This is the turning output of a spacecraft actuator; it passes through a 59 mm hole and takes 14 N m and a 5 kg payload. Distances run back from its front face. The payload uses four No. 6-32 threads on a 50.8 mm circle and a 2.5 mm dowel 13 degrees from one of them. Bearing outer rings, 47.625 mm across, lie from 9.46 to 17.4, with a 0.5 mm shim ahead of them. A retainer meets the drum at 17.8, with a 47.595 mm pilot that enters the seat by 0.4 and presses on the rings, and with twelve M1.6 screws on a 52 mm circle that reach 3.8 in. The driving hub's face is at 6.9, with a 10.49 mm pilot 2.4 long, and on a 17 mm circle six M3 cap screws from the front, heads below the face, and three 2.5 mm dowels that stand out 1.4. A fixed 44.6 mm nut reaches to 7.26. It works at -30 to +60 °C; 60 a year.

Titanium keeps the bearing seat's fit through the temperature range. The drum is turned from bar, and the seat, 47.635 mm, is ground in one holding with the 10.5 mm hub bore.

The body is 54 mm across. There the payload's threads would break through the outside, and the retainer's would have 0.2 mm of wall. So four lobes and eight ribs stand out to 56.4 mm, which leaves 1.05 and 1.4 mm. The flutes between them are milled. Four steps, 2.9 mm deep, leave the front face as a disc with lobes.

A recess of 26.2 by 4.5 mm sinks the M3 heads 1.5 mm below the face, over a 2.4 mm web. The dowel holes are reamed together with the hub and then opened to 2.51 mm, so their spacing agrees. If the screws' friction were lost, each dowel would press with 14 / 0.0085 / 3 = 549 N on 1.0 mm of full contact, as the pin's chamfer takes 0.4 of the 1.4 mm: 220 MPa, against a yield of 275.

The part in CadQuery (millimetres):

```python
"""Output drum. z = 0 is its rear face, which meets the retainer; the front face is at z = 17.8.

The Z_ stations count from the actuator's mounting face, 23.5 behind the front face.
"""

import math
import cadquery as cq

INCH = 25.4
EDGE = 0.3  # lead-in chamfer of bores, pilots and shaft ends
PRESS = 0.02  # interference of a pin
SEAT_PLAY = 0.01
M1_6 = (1.6, 0.35, 1.25, 1.8)
M3 = (3, 0.5, 2.5, 3.4)
UNC_6 = (3.5, INCH / 32, 2.7, 3.7)  # No. 6-32 UNC
PIN_D = 2.5
PIN_FIT = 2.51
Z_FACE, DRUM_L, DRUM_D, RIB_D = 23.5, 17.8, 54, 56.4
LOBES, RIBS, LOBE_SPAN, RIB_SPAN, FLUTE_R = 4, 12, 10, 6.5, 1.6
FACE_D, STEP_DEPTH, STEP_W, STEP_BLEND_R, LOBE_FLANK = 48.6, 2.9, 5.2, 1, 10
OUTPUT_PCD, OUTPUT_TAP_DEPTH, OUTPUT_CSK_D = 2 * INCH, 6.3, 4.4
DOWEL_D, DOWEL_L, DOWEL_OUT, DOWEL_LOBE, DOWEL_OFFSET = 2.5, 8, 3.5, 3, 13
DOWEL_ANGLE = DOWEL_LOBE * 360 / LOBES - DOWEL_OFFSET
INDEX_ANGLE, INDEX_FROM, INDEX_TO, INDEX_DEPTH = 226, 18.4, 23.4, 0.2
RECESS_D = 26.2
RECESS_DEPTH = 4.5
HUB_SCREWS = 6
HUB_PCD = 17
HUB_SCREW_ANGLE = 30
DRUM_WEB_T, DRUM_BORE = 2.4, 10.5
HUB_DOWELS = 3
DRUM_PIN_DEPTH = 1.5
DRUM_PIN_DRILLED = 2
RETAINER_PCD = 52
RETAINER_TAP_DEPTH = 4.5
MAIN_OD, MAIN_W = 1.875 * INCH, 5 / 32 * INCH  # thin-section angular contact pair
MAIN_SEAT_D = MAIN_OD + SEAT_PLAY
MAIN_OUTER_LAND = 45.6
SHIM_T, NIP = 0.5, 0.02  # the shim is ground to suit its bearing pair, so that the retainer nips the outer rings
RETAINER_PILOT_H = 0.4
Z_DRUM = Z_FACE - DRUM_L
Z_RECESS = Z_FACE - RECESS_DEPTH
Z_MAIN_BEARING = Z_DRUM + RETAINER_PILOT_H
Z_MAIN_NUT = Z_MAIN_BEARING + 2 * MAIN_W
DRUM_SHOULDER, DRUM_FLOOR = Z_MAIN_NUT + SHIM_T - NIP - Z_DRUM, Z_RECESS - Z_DRUM
DRUM_CEILING = DRUM_FLOOR - DRUM_WEB_T
# The inside of the drum as (diameter, z), from the rear face to the front face
DRUM_INSIDE = [
    (MAIN_SEAT_D + 2 * EDGE, 0),
    (MAIN_SEAT_D, EDGE),
    (MAIN_SEAT_D, DRUM_SHOULDER),
    (MAIN_OUTER_LAND, DRUM_SHOULDER),
    (MAIN_OUTER_LAND, DRUM_CEILING),
    (DRUM_BORE + 2 * EDGE, DRUM_CEILING),
    (DRUM_BORE, DRUM_CEILING + EDGE),
    (DRUM_BORE, DRUM_FLOOR),
    (RECESS_D, DRUM_FLOOR),
    (RECESS_D, DRUM_L - EDGE / 2),
    (RECESS_D + EDGE, DRUM_L),
]


def polar(radius, angle):
    return radius * math.cos(math.radians(angle)), radius * math.sin(math.radians(angle))


def bolt_circle(pcd, count, first=0):
    return [polar(pcd / 2, first + k * 360 / count) for k in range(count)]


OUTPUT_HOLES, DOWEL_HOLE = bolt_circle(OUTPUT_PCD, LOBES), polar(OUTPUT_PCD / 2, DOWEL_ANGLE)
RETAINER_HOLES = bolt_circle(RETAINER_PCD, RIBS)
HUB_HOLES, HUB_PINS = bolt_circle(HUB_PCD, HUB_SCREWS, HUB_SCREW_ANGLE), bolt_circle(HUB_PCD, HUB_DOWELS)


def drill_depth(thread, tap_depth):
    """A blind tapped hole is drilled two pitches deeper than its thread."""
    return round(tap_depth + 2 * thread[1], 1)


def run_out(outside, root, radius):
    """The angle over which a blend of that radius climbs from the root diameter to the outside diameter."""
    centre = root / 2 + radius
    return math.degrees(math.acos((centre**2 + (outside / 2) ** 2 - radius**2) / (centre * outside)))


def arc_slots(root, radius, spans, z=0):
    """Round-ended slots that follow the root diameter; spans: the angles of their ends' centres."""
    inner, centre, outer = root / 2, root / 2 + radius, root / 2 + 2 * radius
    tip, turn = math.hypot(centre, radius), math.degrees(math.atan2(radius, centre))
    slots = cq.Workplane("XY", origin=(0, 0, z))
    for start, end in spans:
        middle = (start + end) / 2
        slots = (
            slots.moveTo(*polar(inner, start))
            .threePointArc(polar(inner, middle), polar(inner, end))
            .threePointArc(polar(tip, end + turn), polar(outer, end))
            .threePointArc(polar(outer, middle), polar(outer, start))
            .threePointArc(polar(tip, start - turn), polar(inner, start))
            .close()
        )
    return slots


def flute_spans():
    """Between the drum's ribs. Every third rib is a lobe, and the lobe with the dowel is wider."""
    blend = run_out(RIB_D, DRUM_D, FLUTE_R)
    lands = []
    for k in range(RIBS + 1):
        angle, half = k * 360 / RIBS, (RIB_SPAN if k % (RIBS // LOBES) else LOBE_SPAN) / 2
        lands.append((DOWEL_ANGLE - RIB_SPAN / 2 if angle == DOWEL_ANGLE + DOWEL_OFFSET else angle - half, angle + half))
    return [(before[1] + blend, after[0] - blend) for before, after in zip(lands, lands[1:])]


def step_spans():
    """The four steps that leave the output face standing as a disc with lobes."""
    margin = LOBE_FLANK + math.degrees(STEP_W / (FACE_D + STEP_W))
    wider = DOWEL_OFFSET - LOBE_FLANK + RIB_SPAN
    return [(k * 360 / LOBES + margin, (k + 1) * 360 / LOBES - margin - wider * (k + 1 == DOWEL_LOBE)) for k in range(LOBES)]


flutes = arc_slots(DRUM_D, FLUTE_R, flute_spans()).extrude(DRUM_L)
inside = (
    cq.Workplane("XZ")
    .polyline([(d / 2, z) for d, z in DRUM_INSIDE] + [(0, DRUM_L), (0, 0)])
    .close()
    .revolve(360, (0, 0, 0), (0, 1, 0))
)
steps = (
    arc_slots(FACE_D, STEP_W / 2, step_spans(), DRUM_L - STEP_DEPTH)
    .extrude(2 * STEP_DEPTH)
    .faces("<Z")
    .edges()
    .fillet(STEP_BLEND_R)
)
part = cq.Workplane("XY").circle(RIB_D / 2).extrude(DRUM_L).cut(flutes).cut(inside).cut(steps)

front = cq.Workplane("XY", origin=(0, 0, DRUM_L))
floor = cq.Workplane("XY", origin=(0, 0, DRUM_FLOOR))
ceiling = cq.Workplane("XY", origin=(0, 0, DRUM_CEILING))
rear = cq.Workplane("XY")
index = cq.Workplane(
    cq.Plane(
        origin=(*polar(INDEX_FROM, INDEX_ANGLE), DRUM_L),
        xDir=(0, 0, 1),
        normal=(*polar(1, INDEX_ANGLE), 0),
    )
)

part = (
    part.copyWorkplane(front)
    .pushPoints(OUTPUT_HOLES)
    .cskHole(UNC_6[0], OUTPUT_CSK_D, 90, OUTPUT_TAP_DEPTH)
    .copyWorkplane(front)
    .pushPoints(OUTPUT_HOLES)
    .hole(UNC_6[2], drill_depth(UNC_6, OUTPUT_TAP_DEPTH))
    .copyWorkplane(front)
    .pushPoints([DOWEL_HOLE])
    .hole(DOWEL_D - PRESS, DOWEL_L - DOWEL_OUT)
    .copyWorkplane(front)
    .pushPoints([DOWEL_HOLE])
    .hole(DOWEL_D - 0.2, DOWEL_L - DOWEL_OUT + 0.6)
    .copyWorkplane(floor)
    .pushPoints(HUB_HOLES)
    .hole(M3[3], DRUM_WEB_T)
    .copyWorkplane(ceiling)
    .pushPoints(HUB_PINS)
    .circle(PIN_FIT / 2)
    .cutBlind(DRUM_PIN_DEPTH)
    .copyWorkplane(ceiling)
    .pushPoints(HUB_PINS)
    .circle((PIN_D - 0.2) / 2)
    .cutBlind(DRUM_PIN_DRILLED)
    .copyWorkplane(rear)
    .pushPoints(RETAINER_HOLES)
    .circle(M1_6[0] / 2)
    .cutBlind(RETAINER_TAP_DEPTH)
    .copyWorkplane(rear)
    .pushPoints(RETAINER_HOLES)
    .circle(M1_6[2] / 2)
    .cutBlind(drill_depth(M1_6, RETAINER_TAP_DEPTH))
    .copyWorkplane(index)
    .polygon(4, 2 * INDEX_DEPTH)
    .cutBlind(INDEX_TO - INDEX_FROM)
)

result = part
```
